A camera head tilts by driving itself round this gear, which stands still on the yoke's hollow stub shaft.

- Datum: the inward face of the tilt bearing's inner ring (12 mm bore, about 14.9 mm outside), on the axis. All depths are measured inward.
- Shaft: 10.97 mm across, to 8 mm deep, with an 8 mm bore.
- Pinion: brass, 17 teeth, module 0.8, 20°, axis 30.8 mm away, teeth from 2 to 8 mm deep.
- The head's bearing boss reaches 1.5 mm deep, with an 18.5 mm hole. Screw heads begin at 9.5 mm.
- A home sensor faces inward at 1 mm deep, 20 mm from the axis.
- Torque: up to 0.82 N m, over 110° of travel.
- 60 a year.

The gear has to fit between bearing boss and screw heads and still hold the head's full torque. The centre distance gives 2 x 30.8 / 0.8 − 17 = 60 teeth, 49.6 mm over the tips.

- The toothed disc is 6 mm thick, as wide as the pinion. A 14.8 mm hub, 2 mm long, passes the boss's hole and stops on the inner ring alone, so the disc clears the boss by 0.5 mm.
- The 11 mm bore leaves 0.03 mm for retaining compound. Over 8 mm of length, 0.82 N m shears it by only 0.5 MPa. A key would cut into the thin shaft.
- A 3 mm hole, 20 mm out, is the sensor's mark. At 18 mm it would end 19.5 mm out and miss the sensor's middle by 0.5 mm. At 20 mm it still leaves 1.5 mm under the tooth roots.

The tooth force is 0.82 / 0.024 = 34 N, light enough for 6061. It is turned, reamed, hobbed and hard anodised for wear, with the bore plugged: a coat 0.03 mm thick would narrow it by 0.03 mm and leave no room for the compound.

CAD program (CadQuery, mm):

```python
"""Tilt gear. z runs outward along the tilt axis from the head's middle; the brief's datum lies at z = 35, and its depths run toward -z."""

import math
import cadquery as cq


def polar(r, angle):
    return r * math.cos(math.radians(angle)), r * math.sin(math.radians(angle))


def top(z):
    return cq.Workplane("XY", origin=(0, 0, z))


BACKLASH = 0.08
FINE_MODULE = 0.8
TILT_TEETH = 60
PINION_FROM = 7
PINION_TO = 13
TILT_MOTOR_X, TILT_BEARING = 20, 35  # out from the head's middle
LOW, HIGH = TILT_MOTOR_X + PINION_FROM, TILT_MOTOR_X + PINION_TO
LEAD = 0.3
TILT_MARK = polar(20, 135)  # as far out as the home sensor's middle


def flank(module, count, thinner, root, tip):
    """Three (radius, half angle) points on an involute flank."""
    base = module * count / 2 * math.cos(math.radians(20))
    involute = lambda r: math.tan(math.acos(base / r)) - math.acos(base / r)
    half = (math.pi / 2 - thinner / module) / count + involute(module * count / 2)
    return [(r, math.degrees(half - involute(r))) for r in (root, (root + tip) / 2, tip)]


def teeth(module, count, low, high, thinner=BACKLASH):
    """An involute wheel, with a tooth on +x and its tips just beyond the blank."""
    root, tip = module * (count / 2 - 1.25), module * (count / 2 + 1.1)
    points = flank(module, count, thinner, root, tip)
    outline = top(low)
    for k in range(count):
        middle = k * 360 / count
        rise = [polar(r, middle - a) for r, a in points]
        fall = [polar(r, middle + a) for r, a in points[::-1]]
        outline = outline.lineTo(*rise[0]) if k else outline.moveTo(*rise[0])
        outline = (
            outline.threePointArc(rise[1], rise[2])
            .threePointArc(polar(tip, middle), fall[0])
            .threePointArc(fall[1], fall[2])
        )
    return outline.close().extrude(high - low)


blank = (
    top(LOW)
    .circle(FINE_MODULE * (TILT_TEETH + 2) / 2)
    .extrude(HIGH - LOW)
    .faces(">Z").edges().chamfer(LEAD)
    .faces(">Z").workplane()
    .circle(14.8 / 2)
    .extrude(TILT_BEARING - HIGH)
    .faces(">Z").workplane()
    .hole(11)
    .faces("<Z or >Z").edges().chamfer(LEAD)
)

gear = blank.intersect(teeth(FINE_MODULE, TILT_TEETH, LOW, TILT_BEARING))
gear = gear.cut(top(LOW).pushPoints([TILT_MARK]).circle(3 / 2).extrude(HIGH - LOW))

result = gear
```
